If the outside ring that retains an actuator's shaft is lost, 10 bar would drive the shaft out with 293 N. Two of these parts, one on each moving rack, must then hold it. In normal running they carry nothing.

- Shaft: a groove 6 mm wide between two bands of teeth; floor 8 mm from the shaft axis, tooth tips at 11.25 mm.
- Rack: a channel 6 mm wide at its floor, which lies 11.56 mm from the shaft axis. It runs to the rack's end, 35 mm from the piston's face.
- Two 3 mm holes in the channel's floor, 20 and 28 mm from that face, usable to 4.5 mm deep.
- With the valve shut, the rack's end is 16.5 mm past the shaft axis. It then travels 15.7 mm back toward it, 16.6 at the widest setting.
- Greased, −20 to +80 °C; 20,000 a year.

The part slides past steel teeth for its whole life and works only in an emergency, so moulded acetal is enough and needs no finishing. It is a round-ended bar, 19 × 5.6 mm, which leaves 0.2 mm a side in the 6 mm groove.

Its length follows from the stroke. It runs right to the rack's end, so with the valve open it still lies between the tooth bands. It stands 3.16 mm high and ends 8.4 mm from the shaft axis: 0.4 mm clear of the groove's floor, and 2.85 mm inside the tooth tips.

Two pegs, 3.1 mm in diameter and 4.2 mm long, press into the rack's 3 mm holes and stop short of the blind hole's floor. Each has a 0.4 mm lead-in. The sides have 1° of draft, and the edge that faces the shaft is rounded.

CAD program (OpenSCAD, mm):

```openscad
// Key. z points from its back toward the pinion, and x toward the rack's end.

$fn = 96;
eps = 0.01;

MODULE = 1.25;
TEETH = 16;
PITCH_RADIUS = MODULE * TEETH / 2;
NECK = 16;
RACK_LENGTH = 35;
RACK_ROOT = PITCH_RADIUS + 1.25 * MODULE;
LUG_POCKET = [-28, 6, 15, 6];
// drilled holes in the rack, how much thicker the key's pegs are, and their lead-in
PEG = 3;
PEG_GRIP = 0.1;
PEG_LEAD = 0.4;
PEG_HOLES = [LUG_POCKET[0], -20];
KEY = [19, 5.6];  // length and width; it runs to the rack's end, so the pinion's neck covers it over the whole stroke
KEY_Z = KEY[0] / 2 - RACK_LENGTH;
KEY_FACE = NECK / 2 + 0.4;
KEY_DRAFT = 1;
KEY_PEG = 4.2;

// A peg with a lead-in, standing on z = 0 with its root sunk by eps.
module peg(length) {
    r = (PEG + PEG_GRIP) / 2;
    rotate_extrude()
        polygon([
            [0, -eps], [r, -eps], [r, length - 2 * PEG_LEAD],
            [r - PEG_LEAD, length], [0, length]
        ]);
}

// One round end of the key, drafted, with its top edge filleted.
module key_end(height) {
    r = KEY[1] / 2;
    fillet_z = height - PEG_LEAD;
    fillet_r = r - fillet_z * tan(KEY_DRAFT) - PEG_LEAD / cos(KEY_DRAFT);
    steps = 16;
    rotate_extrude()
        polygon(concat(
            [[0, 0], [r, 0]],
            [for (i = [0:steps])
                let (a = KEY_DRAFT + (90 - KEY_DRAFT) * i / steps)
                [fillet_r + PEG_LEAD * cos(a), fillet_z + PEG_LEAD * sin(a)]],
            [[0, height]]
        ));
}

module key() {
    hull()
        for (side = [-1, 1])
            translate([side * (KEY[0] - KEY[1]) / 2, 0, 0])
                key_end(RACK_ROOT - KEY_FACE);
    for (z = PEG_HOLES)
        translate([KEY_Z - z, 0, 0])
            rotate([180, 0, 0])
                peg(KEY_PEG);
}

key();
```
